Two vacuum tubes rise through a wafer robot's hollow shaft. This part ends them in the hub, so that the head above can be lifted off without them. Depths count from the hub's top face.

- Hub: an 18 mm bore to 8 mm, then 16 mm. Two opposite M4 set screws at 5 mm, in line with the ports, hold the part.
- Shaft: its end lies at 11 mm, with an 11 mm socket. This part must stop the hub there.
- Head: a flat spigot ends at 1.85 mm, with ports 3.5 mm either side of the axis. Each needs a 3 × 1.5 mm O-ring, squeezed 20 to 25%.
- Tubes: on M3 barb fittings with 3 mm threads and hexagons 4.5 mm across flats, 2.5 mm long.
- Service: it must draw out upward while the hub stays on.
- Vacuum -80 kPa, channels separate; the tubes twist as the arms swing 270°.
- ISO class 3 air; 60 a year.

The head must seal by being set down, so the joint is a face seal. The body is 6 mm high and stands on the hub's shoulder, its top 0.15 mm below the spigot. With O-ring seats 1 mm deep the squeeze is (1.5 - 1.15) / 1.5 = 23%. Top and seat floors are held within 0.02 mm of the shoulder, or about 1% of squeeze.

The barbs' hexagons sit too far out to enter the shaft's 11 mm socket. Two feet, 3 mm high, stop on the shaft's end and keep the 2.5 mm hexagons above it, in an 8 mm slot between them. The feet also set the hub's height as it is slid onto the shaft, but only with the part's set screws already tight: the shoulder lies under the part, so the screws' grip is all that stops the hub from sliding further down until its own four set screws hold it to the shaft. Those four stay tight when the part is drawn out.

Two flats, 16 mm apart, take the set screws, so the twisting tubes can't turn the part. An M3 thread in the top lets a screw draw it out, since nothing else can be gripped inside the hub.

It is turned from aluminium 6061-T6; seats, flats and slot are then milled. The barb threads are 4 mm deep.

The part in build123d (millimetres):

```python
"""Tube adapter. It sits on the hub's shoulder, keyed by two set screws; the barbs hang between its feet, which stop on the shaft's end.
Heights count upward from that shoulder, which lies 8 below the hub's top face."""

from build123d import *

UP = (0, 0, 1)
DOWN = (0, 0, -1)
STANDING = (Align.CENTER, Align.CENTER, Align.MIN)
PITCH = {2: 0.4, 3: 0.5, 4: 0.7, 5: 0.8}
THREAD_DEPTH = {2: 5, 3: 7, 4: 9, 5: 10}
DRILL_POINT = 0.3
LEAD_IN = 0.5
SLIP = 0.1  # play in the hub's two bores, on the diameter
SHAFT_D = 16
HUB_SEAT_D = 18
ADAPTER_H, ADAPTER_FLATS, ADAPTER_FOOT_H, ADAPTER_SLOT_W, PULLER_X, PULLER_THREAD_L = 6, 16, 3, 8, 6, 4.5
ADAPTER_D, ADAPTER_FOOT_D = HUB_SEAT_D - SLIP, SHAFT_D - SLIP
ADAPTER_SEAT_D = 6
ADAPTER_SEAT_DEPTH = 1
BARB_Y = 3.5
BARB_THREAD_L = 4


def at(point, way=UP, across=None):
    """A place whose z axis points along way, and whose x axis along across."""
    return Location(Plane(origin=point, x_dir=across, z_dir=way))


def drill(points, way, diameter, depth):
    with Locations(*[at(point, way) for point in points]):
        Cylinder(diameter / 2, depth, align=STANDING, mode=Mode.SUBTRACT)


def blind(points, way, diameter, depth):
    """Holes that end in the drill's point."""
    drill(points, way, diameter, depth)
    with Locations(*[at(point, way) * Pos(0, 0, depth) for point in points]):
        Cone(diameter / 2, 0, DRILL_POINT * diameter, align=STANDING, mode=Mode.SUBTRACT)


def tap(points, way, size, depth=None):
    """Blind threads, drilled three pitches deeper."""
    depth = depth or THREAD_DEPTH[size]
    blind(points, way, size - PITCH[size], depth + 3 * PITCH[size])
    drill(points, way, size, depth)


def turn(*profile, mode=Mode.ADD):
    """Revolves a closed outline of (diameter, height) about z, in the open part."""
    with BuildSketch(Plane.XZ) as section:
        with BuildLine():
            Polyline(*[(d / 2, z) for d, z in profile], close=True)
        make_face()
    revolve(section.sketch, Axis.Z, mode=mode)


ports = [(0, side * BARB_Y) for side in (-1, 1)]
with BuildPart() as adapter:
    turn((0, -ADAPTER_FOOT_H), (ADAPTER_FOOT_D - 2 * LEAD_IN, -ADAPTER_FOOT_H), (ADAPTER_FOOT_D, LEAD_IN - ADAPTER_FOOT_H), (ADAPTER_FOOT_D, 0),
         (ADAPTER_D, 0), (ADAPTER_D, ADAPTER_H), (0, ADAPTER_H))
    with BuildSketch():
        Rectangle(ADAPTER_SLOT_W, ADAPTER_D)
    extrude(amount=-ADAPTER_FOOT_H, mode=Mode.SUBTRACT)
    with Locations(*[(0, side * ADAPTER_FLATS) for side in (-1, 1)]):
        Box(ADAPTER_D, ADAPTER_FLATS, ADAPTER_H, align=STANDING, mode=Mode.SUBTRACT)
    drill([(x, y, 0) for x, y in ports], UP, 3 - PITCH[3], ADAPTER_H)
    drill([(x, y, 0) for x, y in ports], UP, 3, BARB_THREAD_L)
    drill([(x, y, ADAPTER_H) for x, y in ports], DOWN, ADAPTER_SEAT_D, ADAPTER_SEAT_DEPTH)
    # A screw in this thread draws it out of the hub
    tap([(PULLER_X, 0, ADAPTER_H)], DOWN, 3, PULLER_THREAD_L)

result = adapter.part
```
